Datum: the inner face of an earthed steel bracket, 1.5 mm thick; the stud points outward through it.

- Job: insulates an M8 hexagon-head bolt that serves as a 400 V terminal stud, and keeps it from turning. The head is 13 mm across flats and 5.3 mm high.
- Bracket hole: 14.5 mm square with 2 mm corners. A soft 0.5 mm washer with a 19 mm bore lies on each face.
- Outside the bracket a separate insulating cap continues, with a 14.5 mm square socket, 6.5 mm deep, that opens 2 mm from the datum.
- An earthed shield stands 20.5 mm inward of the datum.
- Clearance 5.5 mm and creepage 6.3 mm at least.
- The nut is tightened to 6 Nm, about 3.8 kN of pull.
- Warm, dry air; 2,000 a year.

Both the bolt and the bushing must resist turning, so I give the bushing two shapes that lock. A hexagon pocket of 13.4 mm holds the bolt's head, and a 14 mm square spigot sits in the bracket's hole. 6 Nm on four flats is about 300 N each.

Steatite stands the heat and can be dry-pressed along the bore, with pocket and spigot formed in the same stroke and no undercut. The pocket is 5.5 mm deep, so the head lies just below the rim. The 12 mm body then leaves 8 mm of air to the shield.

The spigot is 8 mm long. It passes bracket and washers and goes 5.5 mm into the cap, stopping 1 mm short of the socket's floor, so it never takes the clamping force. From stud to bracket the path around its end is over 8 mm.

The head presses inside the ring that the washer supports, so the 28 mm body bends slightly. A torque test must prove it.

The model, in build123d:

```python
"""Bushing. z = 0 is the rim of the pocket, 12.5 mm inward of the brief's datum; +z points outward, along the stud."""

from build123d import *

ON_Z = (Align.CENTER, Align.CENTER, Align.MIN)
CERAMIC_EDGE = 0.5
BUSH_D = 28
BUSH_H = 12
BUSH_BORE = 8.5
POCKET_AF, POCKET_H = 13.4, 5.5
SPIGOT_W = 14
SPIGOT_R = 2
SPIGOT_L = 8

with BuildPart() as bushing:
    Cylinder(BUSH_D / 2, BUSH_H, align=ON_Z)
    chamfer(bushing.edges().filter_by(GeomType.CIRCLE), CERAMIC_EDGE)
    with BuildSketch(Plane.XY.offset(BUSH_H)):
        RectangleRounded(SPIGOT_W, SPIGOT_W, SPIGOT_R)
    extrude(amount=SPIGOT_L)
    Hole(BUSH_BORE / 2)
    chamfer(bushing.edges().group_by(Axis.Z)[-1], CERAMIC_EDGE)
    with BuildSketch():
        RegularPolygon(POCKET_AF / 2, 6, major_radius=False)
        fillet(vertices(), CERAMIC_EDGE)
    extrude(amount=POCKET_H, mode=Mode.SUBTRACT)

result = bushing.part
```
